A syringe pump measures liquid by moving a seal in a glass barrel. Design that seal; each machine has eight pumps, so 1,600 are needed a year.

Datum: the shoulder of the plunger, at the top of its stroke.
- The barrel's bore is 6.5 mm.
- The plunger is 5 mm thick below its shoulder. Above it comes a 3.6 mm neck, 1.5 mm long, then an M3 stud that ends 7.3 mm up.
- A rubber O-ring of 1 mm cord, 3.5 mm inside, can sit on the neck.
- A fixed liner closes the barrel 11.5 mm above the datum. As little liquid as possible should remain there.
- The stroke is 30 mm downward, and the barrel's open end lies 31.5 mm below the datum.
- Pressure is up to 3 bar, with water and traces of ethanol, at 15 to 30 °C.
- It must slide without lubricant.

PTFE slides dry on glass and stands water and ethanol, but it creeps, so a plain tight plug would soon leak. The seal is therefore a thin lip with rubber behind it.

The part is turned, 11 mm long, and stops 0.5 mm short of the liner. At its lower end the lip is 6.56 mm across for a 6.5 mm bore. A recess 5.2 mm wide and 1.5 mm deep leaves the lip 0.68 mm thick. Between the recess and the plunger's neck there is 0.8 mm for the 1 mm cord, which is squeezed by a fifth and keeps the lip on the glass as it wears.

Above the lip the body is 6.4 mm, clear of the bore, so only the lip rubs. At the bottom of the stroke the lip is still 1.5 mm inside the barrel.

It screws on the M3 stud, up to the end of the neck. Three bar on 33 mm² is 10 N, which that end and 4.5 mm of thread share. The blind hole leaves a 1.7 mm crown, so no liquid reaches the thread from above.

The model, in build123d:

```python
"""Piston, at the top of its stroke. z runs up from the foot of the pump's body; the datum, the plunger's shoulder, lies at PISTON_Z = 88.5."""

from build123d import *

Z = Vector(0, 0, 1)
CUT = Mode.SUBTRACT
PITCH = {2: 0.4, 2.5: 0.45, 3: 0.5, 4: 0.7, 5: 0.8, 6: 1, 6.35: 0.907, 8: 1.25}
BARREL_BORE = 6.5
BARREL_Z = 57
BARREL_L = 45


def turned(profile):
    """A closed (diameter, z) profile revolved about z."""
    with BuildSketch(Plane.XZ) as section:
        Polygon(*[(d / 2, z) for d, z in profile], align=None)
    revolve(section.sketch, Axis.Z)


def rounds(points, way, d, length, mode=CUT):
    """Cylinders that start on a face whose normal is way, and run into it."""
    with Locations(*[Plane(p, z_dir=way) for p in points]):
        Cylinder(d / 2, length, align=(Align.CENTER, Align.CENTER, Align.MAX), mode=mode)


def drill(points, way, d, depth, sink=0, flat=False):
    """A plain hole; flat asks the shop for a flat floor."""
    rounds(points, way, d, depth)
    if sink:
        with Locations(*[Plane(p, z_dir=way) for p in points]):
            Cone(d / 2, sink / 2, (sink - d) / 2, align=(Align.CENTER, Align.CENTER, Align.MAX), mode=CUT)


def tap(points, way, d, depth, floor=0, pitch=0):
    """A thread, coarse unless a pitch is given, and the core hole under it: three pitches more, or down to a flat floor."""
    rounds(points, way, d, depth)
    rounds(points, way, core(d, pitch), floor or depth + 3 * (pitch or PITCH[d]))


def core(d, pitch=0):
    return round((d - (pitch or PITCH[d])) * 20) / 20


BARREL_TOP = BARREL_Z + BARREL_L
LIP_D = BARREL_BORE + 0.06
LINER_IN = 2
PISTON_L, PISTON_TOP = 11, BARREL_TOP - LINER_IN - 0.5
PISTON_Z = PISTON_TOP - PISTON_L
GLAND_D = 5.2
GLAND_L = 1.5
PISTON = [(0, PISTON_Z), (LIP_D, PISTON_Z), (LIP_D, PISTON_Z + 1.3), (BARREL_BORE - 0.1, PISTON_Z + 2.2), (BARREL_BORE - 0.1, PISTON_TOP - 0.5), (BARREL_BORE - 0.6, PISTON_TOP), (0, PISTON_TOP)]
STUD_Z, STUD_TOP = PISTON_Z + GLAND_L, PISTON_Z + 7.3

with BuildPart() as piston:
    turned(PISTON)
    drill([Z * PISTON_Z], -Z, GLAND_D, GLAND_L, flat=True)
    tap([Z * STUD_Z], -Z, 3, STUD_TOP + 0.5 - STUD_Z)

result = piston.part
```
